- Raised frame round an opening in a plywood floor. It carries the edge of a stretch-fabric boot that closes the opening round a moving strut.
- Datum: where the strut crosses the floor at rest.
- The opening's corners, with their radii in mm: (−425, −595) R40; (315, −150) R220; (375, 320) R170; (−250, 290) R220; (−410, 120) R200. Half of the openings are mirror images.
- The strut comes within 25 mm of the opening's edge, so nothing may reach inside it.
- Outside the opening, a strip of floor 30 mm wide is free.
- The fabric, 1.2 mm thick, goes over the frame and pulls inward and up with each movement.
- Shoes will knock against it.
- 60 needed a year.

The inside has no freedom: it follows the opening exactly, since the strut passes only 25 mm from that edge. The design choice is how much to add outside.

A width of 20 mm stays inside the free strip and gives the boot a flat top to be glued to. The height of 21 mm adds an outer wall for more glue area, so the fabric's pull loads the bond mostly in shear and does not peel it straight off. The outer radii are 20 mm larger than the inner ones, which keeps the width constant and gives the fabric no sharp corner in plan. All four edges along the ring are rounded to 3 mm: if they were square, the fabric would chafe on the inner top edge with each movement, and shoes would pinch it against the outer one. Both faces have the rounds because half of the rings are turned over; each face keeps 14 mm of flat for the glue.

Plywood takes glue well on both the floor and the fabric side. The ring is routed in one piece from sheet. It has no top or bottom, so turning it over serves the mirrored openings, and one program makes all of them.

CAD program (build123d, mm):

```python
"""Boot ring."""

import math
from collections import namedtuple
from build123d import *

UP = (0, 0, 1)
LEAD_IN = 0.5  # chamfer on turned edges and seats
Flat = namedtuple("Flat", "t outline holes windows", defaults=((), ()))  # on z = 0; corners as (x, y) or (x, y, radius)


def sin(degrees):
    return math.sin(math.radians(degrees))


def tan(degrees):
    return math.tan(math.radians(degrees))


def shrunk(corners, inset):
    """The corners of a counter-clockwise outline, moved so far in."""
    ring, moved = [Vector(*corner[:2]) for corner in corners], []
    for a, b, c, corner in zip(ring[-1:] + ring, ring, ring[1:] + ring, corners):
        first, second = (Vector(UP).cross(run.normalized()) for run in (b - a, c - b))
        moved.append((*tuple(b + (first + second) * (inset / (1 + first.dot(second))))[:2], *(radius - inset for radius in corner[2:])))
    return moved


BOOT_OPENING = [(-425, -595, 40), (315, -150, 220), (375, 320, 170), (-250, 290, 220), (-410, 120, 200)]  # from where the strut crosses the floor at rest; the strut stays 25 clear of this edge, even at the ends of its travel
BOOT_RING_W = 20
BOOT_RING_H = 21
BOOT_RING_ROUND = 3  # on the edges of both faces, as the fabric moves over them and half of the rings are turned over
BOOT_RING = Flat(BOOT_RING_H, shrunk(BOOT_OPENING, -BOOT_RING_W), windows=[BOOT_OPENING])


def outline_face(corners):
    """A polygon with a radius at those corners that name one."""
    edges, ends = [], []
    for k, corner in enumerate(corners):
        here = Vector(*corner[:2])
        back, on = ((Vector(*corners[j % len(corners)][:2]) - here).normalized() for j in (k - 1, k + 1))
        radius, half = corner[2] if len(corner) > 2 else 0, back.get_angle(on) / 2
        ends.append((here + back * radius / tan(half), here + on * radius / tan(half)))
        if radius:
            edges.append(Edge.make_three_point_arc(ends[-1][0], here + (back + on).normalized() * radius * (1 / sin(half) - 1), ends[-1][1]))
    edges += [Edge.make_line(a[1], b[0]) for a, b in zip(ends, ends[1:] + ends[:1]) if (a[1] - b[0]).length > 1e-4]
    face = Face(Wire(edges))
    return face if face.normal_at().Z > 0 else -face


def rod(d, start, along, length):
    return Solid.make_cylinder(d / 2, length, Plane(start, z_dir=along))


def mouth_of(kind, d):
    """The depth of a countersink for an ISO 10642 head, or of a lead-in."""
    return 1.12 * {6.6: 6, 9: 8}[d] - d / 2 if kind == "sink" else LEAD_IN


def drill(bores):
    """Cuts the holes out of the piece in hand. Blind threads have three pitches of core hole under them."""
    cuts = []
    for b in bores:
        cuts.append(rod(b.d, b.at - b.along * 0.01, b.along, b.depth + 0.01))
        if b.kind == "tap" and not b.through:
            cuts.append(rod(b.d - b.pitch, b.at, b.along, b.depth + 3 * b.pitch))
        if b.kind in ("drill", "ream") and not b.through:
            cuts.append(Solid.make_cone(b.d / 2, 0, 0.3 * b.d, Plane(b.at + b.along * b.depth, z_dir=b.along)))
        if b.kind in ("sink", "seat", "ream"):
            mouth = mouth_of(b.kind, b.d)
            cuts.append(Solid.make_cone(b.d / 2 + mouth, b.d / 2 - 0.2, mouth + 0.2, Plane(b.at, z_dir=b.along)))
    if cuts:
        add(cuts, mode=Mode.SUBTRACT)


flat = BOOT_RING

with BuildPart() as sheet:
    extrude(outline_face(flat.outline), amount=flat.t)
    for window in flat.windows:
        extrude(outline_face(window), amount=flat.t, mode=Mode.SUBTRACT)
    fillet(sheet.edges().filter_by(Axis.Z, reverse=True), BOOT_RING_ROUND)  # all but the upright edges
    drill(flat.holes)

result = sheet.part
```
